Between the neck of a welding torch and its contact tip we need a part that passes on current, gas and wire. The datum is the neck's end face, with distances forward.

- The neck is a 12 mm copper tube, threaded M12 × 1 over its last 12 mm. It must seat on its end.
- The contact tip has an M6 shank 8 mm long and seats at 34 mm.
- An insulating bush screws on from the front: bore 19.3 mm up to 2 mm, 16.5 mm up to 5 mm, then an M16 × 1 thread up to 20 mm.
- A nozzle surrounds the rest, with at least 19 mm bore. The gas must leave into it evenly, ahead of the bush.
- A liner of 4 mm diameter runs through to the tip's shank.

The current is 350 A at 60% duty. The part is tightened on the neck with a spanner before the bush goes on; the bush then covers it from −21 mm forward. 1,200 a year.

Everything is on one axis, so I turn it from C360 brass, which cuts clean threads and conducts well enough over this length.

The rear is a 19 mm collar with an M12 × 1 socket 12 mm deep, whose floor seats on the neck's end. Two flats 17 mm apart take the spanner that tightens it on the neck. In front comes the M16 × 1 thread for the bush, up to 20 mm, then an 11 mm nose to the tip's seat at 34 mm.

The bore is 6.5 mm, so gas flows round the 4 mm liner, and narrows to 5 mm for the M6 thread. Two 2 mm cross holes at 23 mm, just ahead of the bush, give four outlets a quarter turn apart. That is the thinnest section: about 44 mm² of brass remain, and 350 × √0.6 = 271 A gives 6 A/mm².

The model, in build123d:

```python
"""Tip holder."""

import math
from collections import namedtuple
from build123d import *

X, Y, Z = Vector(1, 0, 0), Vector(0, 1, 0), Vector(0, 0, 1)
LEAD = 0.5
PITCH = {3: 0.5, 4: 0.7, 5: 0.8, 6: 1, 8: 1.25, 10: 1.5, 12: 1.75}
DRILL_POINT, JIG_POINT = 140, 118


def polar(radius, angle):
    return radius * math.cos(math.radians(angle)), radius * math.sin(math.radians(angle))


ACROSS = {"x": Plane.YZ, "y": Plane.XZ, "z": Plane.XY}
ALONG = {"x": X, "y": Y, "z": Z}


def outline(corners):
    """A sketch through corners (u, v) or (u, v, radius)."""
    points, bends = [Vector(c[0], c[1]) for c in corners], []
    for k, (corner, p) in enumerate(zip(corners, points)):
        if len(corner) < 3 or not corner[2]:
            bends.append([p])
            continue
        a, b = (points[k - 1] - p).normalized(), (points[(k + 1) % len(points)] - p).normalized()
        half = math.acos(a.dot(b)) / 2
        leg = corner[2] / math.tan(half)
        bends.append([p + a * leg, p + (a + b).normalized() * (corner[2] / math.sin(half) - corner[2]), p + b * leg])
    edges = []
    for bend, following in zip(bends, bends[1:] + bends[:1]):
        if len(bend) == 3:
            edges.append(Edge.make_three_point_arc(*bend))
        if (following[0] - bend[-1]).length > 1e-6:
            edges.append(Edge.make_line(bend[-1], following[0]))
    face = Face(Wire(edges))
    return face if face.normal_at().Z > 0 else -face


def box(u0, u1, v0, v1, radius=0):
    return [(u0, v0, radius), (u1, v0, radius), (u1, v1, radius), (u0, v1, radius)]


def laid(shape, axis, level):
    return Pos(ALONG[axis] * level) * (ACROSS[axis] * (outline(shape) if isinstance(shape, list) else shape))


def spun(profile, place=Pos()):
    """A body of revolution about z through (diameter, z) or (diameter, z, radius)."""
    with BuildPart() as body:
        revolve(Plane.XZ * outline([(p[0] / 2, *p[1:]) for p in profile]), Axis.Z)
    return place * body.part


def rod(d, low, high, place=Pos(), bore=0):
    return spun([(bore, low), (d, low), (d, high), (bore, high)], place)


Cut = namedtuple("Cut", "kind at way d depth through pitch cored lead shape point", defaults=(False, 0, 0, 0, None, DRILL_POINT))


def drilled(at, way, d, depth, through=True, lead=0):
    return Cut("drill", Vector(at), way, d, depth, through, lead=lead)


def tapped(at, way, m, depth, through=False, pitch=0):
    return Cut("tap", Vector(at), way, m, depth, through, pitch or PITCH[m])


def faced(shape, axis, level, stock, cutter=20):
    """A flat face or pocket floor at level; the stock lies on the side of its sign."""
    return Cut("face", ALONG[axis] * level, ALONG[axis] * math.copysign(1, stock), cutter, abs(stock), shape=laid(shape, axis, level))


def pilot_hole(cut):
    """The drill before a tap or reamer: diameter and full depth."""
    if cut.kind == "tap":
        return round(cut.d - cut.pitch + 0.01, 1), cut.depth + (0 if cut.through else 3 * cut.pitch)
    if cut.kind == "ream":
        return round(cut.d - (0.2 if cut.d <= 13 else 0.5), 1), cut.depth + (0 if cut.through or cut.point == JIG_POINT else 1.5)
    return cut.d, cut.depth


def removed(cut):
    if cut.kind == "face":
        return Solid.extrude(cut.shape, cut.way * cut.depth)
    place = Location(Plane(cut.at, z_dir=cut.way))
    if cut.kind in ("bore", "back"):
        mouth = [(cut.d, cut.depth - cut.lead), (cut.d + 2 * cut.lead, cut.depth)] if cut.lead else [(cut.d, cut.depth)]
        return spun([(0, 0), (cut.d, 0), *mouth, (0, cut.depth)], place)
    if cut.through and cut.lead:
        return spun([(0, -cut.depth - 0.5), (cut.d, -cut.depth - 0.5), (cut.d, -cut.lead), (cut.d + 2 * cut.lead + 1, 0.5), (0, 0.5)], place)
    if cut.through:
        return rod(cut.d, -cut.depth - 0.5, 0.5, place)
    d, depth = pilot_hole(cut)
    step = [(cut.d, -cut.depth), (d, -cut.depth)] if d < cut.d else []
    return spun([(0, 0.5), (cut.d, 0.5), *step, (d, -depth), (0, -depth - d / 2 / math.tan(math.radians(cut.point / 2)))], place)


def machine(cuts):
    """Takes faces and bores, then the holes, off the part that is being built."""
    for cut in cuts:
        if cut.kind in ("face", "bore", "back"):
            add(removed(cut), mode=Mode.SUBTRACT)
    for kind in ("drill", "ream", "tap"):
        if holes := [removed(cut) for cut in cuts if cut.kind == kind]:
            add(holes, mode=Mode.SUBTRACT)


FINE_PITCH, VEE_ROOT = 1, 0.5
Turned = namedtuple("Turned", "outside inside grooves threads vees pitch", defaults=((), (), (), FINE_PITCH))


def stepped(start, *steps, bore=False, lead=LEAD):
    """The profile of steps (diameter, up to z), with a lead-in on each edge that stands out."""
    way, points = (-1 if bore else 1), []
    for k, (d, end) in enumerate(steps):
        first = k == 0 or way * (d - steps[k - 1][0]) > 2 * lead
        last = k == len(steps) - 1 or way * (d - steps[k + 1][0]) > 2 * lead
        points += [(d - way * 2 * lead, start), (d, start + lead)] if first else [(d, start)]
        points += [(d, end - lead), (d - way * 2 * lead, end)] if last else [(d, end)]
        start = end
    return points


NECK_D = 12
HOLDER_SOCKET = 12
TIP_SEAT = 34
HOLDER_THREAD = 16
THREAD_END = 20
TIP_HOLDER = Turned(stepped(-HOLDER_SOCKET, (19, 2), (HOLDER_THREAD, THREAD_END), (11, TIP_SEAT)), stepped(-HOLDER_SOCKET, (NECK_D, 0), bore=True, lead=0.15)[:2] + [(NECK_D, 0), (6.5, 0), (6.5, 25), (5, 25), (5, TIP_SEAT)],
                    threads=[(HOLDER_THREAD, TIP_SEAT, 4, False), (NECK_D, -HOLDER_SOCKET, -1.6, True)])  # it seats on the neck's end
TIP_HOLDER_HOLES = [tapped((0, 0, TIP_SEAT), Z, 6, 9, through=True), *[drilled(way * 5.5 + Z * 23, way, 2, 11) for way in (X, Y)]]
TIP_HOLDER_FLATS = [faced(box(-16, 16, -HOLDER_SOCKET - 6, -3), "y", 8.5 * side, side, 8) for side in (-1, 1)]
form = TIP_HOLDER
cuts = TIP_HOLDER_HOLES + TIP_HOLDER_FLATS

with BuildPart() as piece:
    with BuildSketch(Plane.XZ):
        add(outline([(d / 2, z) for d, z in form.outside + form.inside[::-1]]))
        for d, z, width in form.grooves:
            add(outline(box(d / 2, d, z, z + width)), mode=Mode.SUBTRACT)
        for d, z in form.vees:
            add(Pos(d / 2, z) * outline([(0, 0, VEE_ROOT), polar(4, -30), polar(4, 30)]), mode=Mode.SUBTRACT)
    revolve(axis=Axis.Z)
    machine(cuts)

result = piece.part
```
